A drone's battery has both its poles at the top rear, at 25.2 V when full. Something must cover the copper there before the leads are potted and the pack is shrink-wrapped. Datum: the middle of the pack's top, rear at +y, in mm.

- It lies on a plastic holder 40.4 wide and 119.2 long, with rounded corners.
- Copper strips are sunk 1.7 below the holder's face. The two poles' strips start 3.85 either side of the middle line.
- Balance wires run aft in a 4.6 wide channel along the middle line, and rise out of it from y = 29 on.
- Potting compound must bond to its upper face.
- The pack's height is tight.
- 4,000 a year.

This is a flat sheet with one cut-out, so it is die-cut. Self-adhesive card, 0.5 mm thick, insulates 25 V, takes the potting compound and costs the pack little height.

It measures 38.4 x 118 mm with 2 mm corners, within the holder's outline, so that no card edge sticks out into the wrap.

The wires need a way up, but the poles on either side must stay covered. The notch is therefore only 4 mm wide and runs 30 mm in from the rear edge, to y = 29, where the wires begin to rise. Its edges lie 2 mm from the middle line, so the card still reaches 1.85 mm past the inner edge of each pole's strip. A notch as wide as the gap between the strips would leave no overlap.

The model, in CadQuery:

```python
"""Top insulator."""

import cadquery as cq

CARD_T = 0.5
CARD_W = 38.4
CARD_L = 118
CARD_NOTCH = (4, 30)

notch_w, notch_l = CARD_NOTCH
mouth_y = CARD_L / 2
floor_y = mouth_y - notch_l

card = (
    cq.Workplane("XY")
    .rect(CARD_W, CARD_L)
    .extrude(CARD_T)
    .edges("|Z")
    .fillet(2)
)

# open over the wires' channel only
notch = (
    cq.Workplane("XY")
    .center(0, (mouth_y + floor_y) / 2)
    .rect(notch_w, notch_l)
    .extrude(CARD_T)
    .edges("|Z and <Y")
    .fillet(1.5)
)

result = (
    card.cut(notch)
    .edges("|Z")
    .edges(cq.selectors.BoxSelector((-notch_w, mouth_y - 0.1, -1), (notch_w, mouth_y + 0.1, CARD_T + 1)))
    .fillet(1)
)
```
